A lifting deck is steered by four upright rods that hang from it and slide in fixed bushes. Number needed: 800 a year.

Heights are measured down from the deck's seat, with the deck lowered:
- Deck plate: 7.5 thick above the seat. One rod's hole is 12, one is a slot 12 wide, and two are 14 and leave their rods free to float.
- Bush: bore 20.1, from 39.5 to 119.5, polymer-lined, run dry.
- Fixed plate under the bush: underside at 127.5, hole 22.
- The deck rises 50. At 52 a collar on the rod's lower end must strike that underside. The collar is 8 thick, 34 outside, with a 12.5 bore.
- An M8 screw with a 4 mm washer and an 8 mm head holds each end. A pivot tube lies at 209, and the deck may sink 2 lower.

At worst one rod takes 800 N sideways at the deck.

The bush wants a hard, smooth 20 mm surface, so I start from hardened and ground shaft and turn only the ends.

The length between shoulders follows from the stop: 127.5 + 52 = 179.5. The collar then meets the fixed plate exactly at 52. With collar, washer and screw head the stack reaches 199.5, or 201.5 with the deck at its lowest, 7.5 above the pivot tube.

Raised, the rod stands about 90 out of its bush. 800 N × 90 = 72 N m, and a 20 mm round sees 92 MPa.

Each end has a spigot of 11.95 x 6. It locates two of the rods in the deck, yet is shorter than both deck plate and collar, so the screw clamps on the shoulder and never bottoms on the spigot. The M8 threads are 18 deep in the core. Both ends are alike, so the rod can't go in upside down.

CAD program (OpenSCAD, mm):

```openscad
// Guide rod. z runs up from its lower shoulder, where the collar sits; the deck's seat is at z = 179.5.

$fn = 96;

PITCH = [[3, 0.5], [4, 0.7], [5, 0.8], [6, 1], [8, 1.25]];
LEAD_IN = 0.5;
RUN = 0.05;  // play of a running or pilot fit, taken off the shaft
ROD_D = 20;
ROD_L = 179.5;
ROD_SPIGOT = 12;
ROD_SPIGOT_L = 6;
ROD_THREAD = 18;
eps = 0.01;

// Revolves (diameter, height) points about z.
module turned(profile) {
    rotate_extrude()
        polygon([for (p = profile) [p[0] / 2, p[1]]]);
}

// A blind thread, with three pitches of core hole and the drill's point under it.
module tapped(d, depth) {
    pitch = lookup(d, PITCH);
    core = d - pitch;
    floor_z = depth + 3 * pitch;
    turned([
        [0, -eps], [d, -eps], [d, depth], [core, depth],
        [core, floor_z], [0, floor_z + 0.3 * core]
    ]);
}

spigot = ROD_SPIGOT - RUN;
c = LEAD_IN;
end = [
    [0, -ROD_SPIGOT_L],
    [spigot - 2 * c, -ROD_SPIGOT_L],
    [spigot, c - ROD_SPIGOT_L],
    [spigot, 0],
    [ROD_D - 2 * c, 0],
    [ROD_D, c]
];

difference() {
    turned(concat(end, [for (i = [len(end) - 1 : -1 : 0]) [end[i][0], ROD_L - end[i][1]]]));

    translate([0, 0, -ROD_SPIGOT_L])
        tapped(8, ROD_THREAD);
    translate([0, 0, ROD_L + ROD_SPIGOT_L])
        mirror([0, 0, 1])
            tapped(8, ROD_THREAD);
}
```
